Two of a small drone's four rotors turn clockwise, seen from above, and need a propeller of that hand. Datum: the rotor's axis at floor level, in mm.

- Motor shaft: 1.0 across, plain, ending at z 25.2. The propeller goes on by hand pressure and pulls off again.
- Motor cap below: flat top at z 21.0.
- Duct: radius 22.2 up to z 24.3, then flaring to radius 26.7 at z 28.2. The blades stay below that crest.
- Hover: 16 g of thrust at about 31,500 rpm, with no more than 0.70 mN m from the motor.
- Peak: 24 g at 38,500 rpm.
- It strikes walls and fingers.
- 400,000 a year.

Blades that strike fingers should bend and have no sharp edge. I choose PP, 0.75 to 1.0 mm thick, with edges 0.5 mm blunt. At peak the tips run at π × 0.041 × 38,500/60 = 83 m/s. Even an untapered blade would then see only 900 × 83²/2 = 3 MPa at its root.

There are two blades, 41 mm across, which leaves 1.9 mm to the duct's radius. Their pitch falls from about 33° at the hub to 9° near the tip, as the speed through the air rises, and camber, from about 6 % of the chord at the hub to 9 % near the tip, adds lift. Thrust and torque are still to be measured.

A plain round bore would stretch the hub and grip unevenly. This bore is 1.2 mm with three flats that lie on a 0.96 mm circle, so the shaft crushes only the flats. It crushes each by just 0.02 mm, and ordinary moulding scatter could use that up and let the propeller fly off. So the bore's core pin must be ground to 0.01 mm, and each lot tried on a shaft. The hub clears the cap by 0.4 mm. Everything opens along the axis, so the injection mould needs no slides. Its gate lies in a dimple on the hub's tip.

The model, in CadQuery:

```python
"""Clockwise propeller."""

import math
import cadquery as cq

SHAFT, SHAFT_OUT = 1.0, 5
MOTOR_TOP = 20.2
HUB, HUB_NECK = 3.25, 1.9
HUB_BOTTOM, HUB_SKIRT, HUB_SHOULDER, HUB_TIP = 21.4, 23, 27.1, 29.3
HUB_POINT, HUB_DIMPLE = 0.8, (0.5, 0.15)  # the gate lies in a dimple: its radius and depth
HUB_BORE, HUB_GRIP = 1.2, SHAFT - 0.04  # three flats in the bore are crushed by the shaft, so the hub is hardly stretched
BLADE = [(1.4, -0.7, 26.6, 2.1, 24.6, 1.0), (3.6, -1.0, 26.8, 3.2, 24.1, 0.9), (6.5, -1.6, 26.9, 4.3, 23.9, 0.85), (9.5, -1.9, 26.9, 4.6, 24.1, 0.8),
         (13, -2.1, 26.8, 4.0, 24.8, 0.8), (16.5, -2.0, 26.7, 2.8, 25.6, 0.8), (19.2, -1.8, 26.55, 1.5, 26.0, 0.75),
         (20.3, -1.2, 26.45, 0.4, 26.2, 0.75)]
BLADE_EDGE = 0.5  # blunt edges
CAMBER = 0.09  # of the chord as seen from above


def level(z):
    return cq.Workplane("XY", origin=(0, 0, z))


def blade_body():
    """A blade along +x that lifts when it turns clockwise."""
    sections = []
    for radius, lead, lead_z, trail, trail_z, thick in BLADE:
        middle, half = ((lead + trail) / 2, (lead_z + trail_z) / 2 + CAMBER * (trail - lead)), BLADE_EDGE / 2
        rise = thick / 2 * math.hypot(1, (lead_z - trail_z) / (trail - lead))
        section = (
            cq.Workplane("YZ", origin=(radius, 0, 0))
            .moveTo(lead, lead_z + half)
            .threePointArc((middle[0], middle[1] + rise), (trail, trail_z + half))
            .lineTo(trail, trail_z - half)
            .threePointArc((middle[0], middle[1] - rise - 0.01), (lead, lead_z - half))
            .close()
        )
        sections.append(section.val())
    return cq.Workplane(obj=cq.Solid.makeLoft(sections))


def make_clockwise_propeller():
    hub = (
        cq.Workplane("XZ")
        .moveTo(HUB, HUB_SHOULDER)
        .radiusArc((HUB_POINT, HUB_TIP), -3.7)
        .lineTo(HUB_DIMPLE[0], HUB_TIP - HUB_DIMPLE[1])
        .lineTo(0, HUB_TIP - HUB_DIMPLE[1])
        .lineTo(0, HUB_BOTTOM)
        .lineTo(HUB_NECK, HUB_BOTTOM)
        .lineTo(HUB_NECK + 0.05, HUB_BOTTOM + 0.7)
        .lineTo(HUB, HUB_SKIRT)
        .close()
        .revolve(360, (0, 0, 0), (0, 1, 0))
    )
    blade = blade_body()
    propeller = hub.union(blade).union(blade.rotate((0, 0, 0), (0, 0, 1), 180))

    depth = MOTOR_TOP + SHAFT_OUT - HUB_BOTTOM
    flats = level(HUB_BOTTOM).polygon(3, 2 * HUB_GRIP).extrude(depth)
    bore = level(HUB_BOTTOM).circle(HUB_BORE / 2).extrude(depth).intersect(flats)
    entry = cq.Solid.makeCone(HUB_BORE / 2 + 0.2, HUB_GRIP / 2 - 0.05, 0.4, pnt=cq.Vector(0, 0, HUB_BOTTOM))
    return propeller.cut(bore).cut(cq.Workplane(obj=entry))


result = make_clockwise_propeller()
```
